Two of these per contactor, 1,000,000 a year, link an end of the coil's 0.19 mm wire and a 0.8 mm component lead to a terminal, without a wire across the joint between two housings. With the coil's axis as Y 0 and heights Z from the panel, the strap is held in a plastic socket at Y 3.2 from Z 38 to 41 and must not sink further; the lead runs beside it at Y 3.75 below the socket, 1.3 mm to one side of the strap's middle, and the wire is wrapped and soldered between Z 34.2 and 38. The terminal's flat back, 4.5 mm wide, comes down along Z and stops at Z 52, where it should be met at Y 7.2 with about 3 N. The current is 0.185 A, and the contact must last in cabinets up to 60 °C.

One strip has to be spring, conductor and solder post, so I choose hard phosphor bronze, 0.3 mm thick, stamped and silver-plated for the low-force contact.

The leaf is 3 mm wide. It rises straight from the socket, runs outward, climbing at 30°, to a rounded knee under the terminal, then turns back down so that no edge can catch. To give 3 N, the terminal must press the knee back by roughly 0.6 mm, so the free knee's crest stands at Z 52.6. With its crest at Z 52, just where the terminal stops, the strap would only touch, with no force. The push swings the upright part of the leaf outward: some 11 N mm on average, on 9.8 mm of leaf with a stiffness of 110,000 MPa × 0.00675 mm⁴ = 742 N mm², turns it by 0.15 rad. The knee is 3.2 mm out from the socket at first and 4 mm at the end, so this lowers it by 0.15 × 3.6 = 0.54 mm, and the bending of the sloping part adds 0.05 mm. The knee's curve, centred some 5.4 mm above the middle of the upright part, moves out by 0.8 mm, so the free knee is set that much inward, at Y 6.4, to end at Y 7.2. At 3 N and 4 mm of offset the bending moment at the socket is 12 N mm, and 12 / 0.045 mm³ = 267 MPa, modest for hard bronze.

A shoulder 4.4 mm wide sits on the socket at Z 41 and takes the push. The 3.4 mm tail below it is gripped in the socket and gives the lead a flat to be soldered to. At the end is a wire post: a neck 0.8 mm wide and 1.5 mm long, with a 1.4 mm head that keeps the wraps on. The neck still has 0.24 mm², under 1 A/mm².

CAD program (build123d, mm):

```python
"""Coil strap."""

from math import cos, radians, tan
from build123d import *

DEPTH = 75
ROW = 22.5
CONTACT_GAP, OVERTRAVEL = 2.5, 1
STROKE = CONTACT_GAP + OVERTRAVEL
FLOOR_Z = 5.5
STRAP_Z = 52
TIP_Y = 7.2
YOKE_T = 2
YOKE_FRONT = 37.8
ARMATURE_T = 2
SHIM_T, REAR_GAP = 0.1, 0.25
PAD_T = 2
PAD_SQUEEZE = 0.25
YOKE_BACK = FLOOR_Z + PAD_T * (1 - PAD_SQUEEZE)
INNER_T = 1
BOBBIN_T = (1, 1.6)
REAR_ARMATURE_Z = YOKE_BACK + YOKE_T + REAR_GAP + STROKE
PLUNGER_Z = (REAR_ARMATURE_Z + ARMATURE_T, YOKE_FRONT + STROKE + SHIM_T)
INNER_Z = PLUNGER_Z[0] + SHIM_T
BOBBIN_Z = (INNER_Z + INNER_T, YOKE_FRONT - YOKE_T)
COIL_Z = (BOBBIN_Z[0] + BOBBIN_T[0], BOBBIN_Z[1] - BOBBIN_T[1])
LEAD_D = 0.8
LEAD_PITCH = 7.5
BLADE_T, BLADE_W, BLADE_TAIL_W, BLADE_STOP, BLADE_R = 0.3, 3, 3.4, (4.4, 0.8), 0.3  # coil straps
BLADE_ANGLE, BLADE_BEND_R, BLADE_LEAD = 30, 1, 2.4  # the knee meets the terminal's flat back
BLADE_PRESS, BLADE_SWING = 0.6, 0.8  # drawn free: the terminal presses the knee back and swings it outward by these, with about 3 N
BLADE_Y = (LEAD_PITCH - LEAD_D - BLADE_T) / 2
SOCKET_Z = (38, 41)
POST_NECK, POST_HEAD = (0.8, 1.5), (1.4, 0.5)  # width and length; the neck takes five wraps, and the head keeps them on
NECK_Z = [COIL_Z[1] + POST_HEAD[1] + z for z in (0, POST_NECK[1])]


def both_sides(half):
    """An outline from its right half."""
    return [*half, *[(-u, *rest) for u, *rest in reversed(half)]]


def outline(corners):
    """Sketches a polygon; a third number rounds that corner."""
    face = Face(Wire.make_polygon([corner[:2] for corner in corners]))
    for u, v, radius in (corner for corner in corners if len(corner) == 3):
        face = face.fillet_2d(radius, [face.vertices().sort_by_distance((u, v))[0]])
    add(face if face.normal_at().Z > 0 else -face)


def bent(path, thickness, radius):
    """Sketches the edge of a strip from the corners of its centre line and the inside radius of its bends."""
    with BuildLine() as middle:
        FilletPolyline(path, radius=radius + thickness / 2)
    trace(middle.edges(), thickness)


def blade_outline(end):
    """Head and neck of a coil strap's wire post, its tail, the stop by which it is pressed home, and its leaf."""
    head, neck, tail, stop, leaf = (w / 2 for w in (POST_HEAD[0], POST_NECK[0], BLADE_TAIL_W, BLADE_STOP[0], BLADE_W))
    root, r = SOCKET_Z[1] + BLADE_STOP[1], BLADE_T / 2
    return both_sides([(head, COIL_Z[1], r), (head, NECK_Z[0], r), (neck, NECK_Z[0]), (neck, NECK_Z[1], r), (tail, NECK_Z[1], BLADE_R),
                       (tail, SOCKET_Z[1]), (stop, SOCKET_Z[1], r), (stop, root, r), (leaf, root, BLADE_R), (leaf, end, BLADE_R)])


BLADE_SLOPE = tan(radians(BLADE_ANGLE))
BLADE_KNEE_Y = TIP_Y - BLADE_SWING
BLADE_KNEE_Z = STRAP_Z + BLADE_PRESS - BLADE_BEND_R - BLADE_T + (BLADE_BEND_R + BLADE_T / 2) / cos(radians(BLADE_ANGLE))
BLADE_PATH = [(BLADE_Y, COIL_Z[1]), *[(y, BLADE_KNEE_Z - abs(y - BLADE_KNEE_Y) * BLADE_SLOPE) for y in (BLADE_Y, BLADE_KNEE_Y, BLADE_KNEE_Y + BLADE_LEAD)]]

with BuildPart() as blade:
    with BuildSketch(Plane.YZ):
        bent(BLADE_PATH, BLADE_T, BLADE_BEND_R)
    extrude(amount=BLADE_W, both=True)
    with BuildSketch(Plane.XZ):
        outline(blade_outline(DEPTH))
    extrude(amount=-ROW, mode=Mode.INTERSECT)

result = blade.part
```
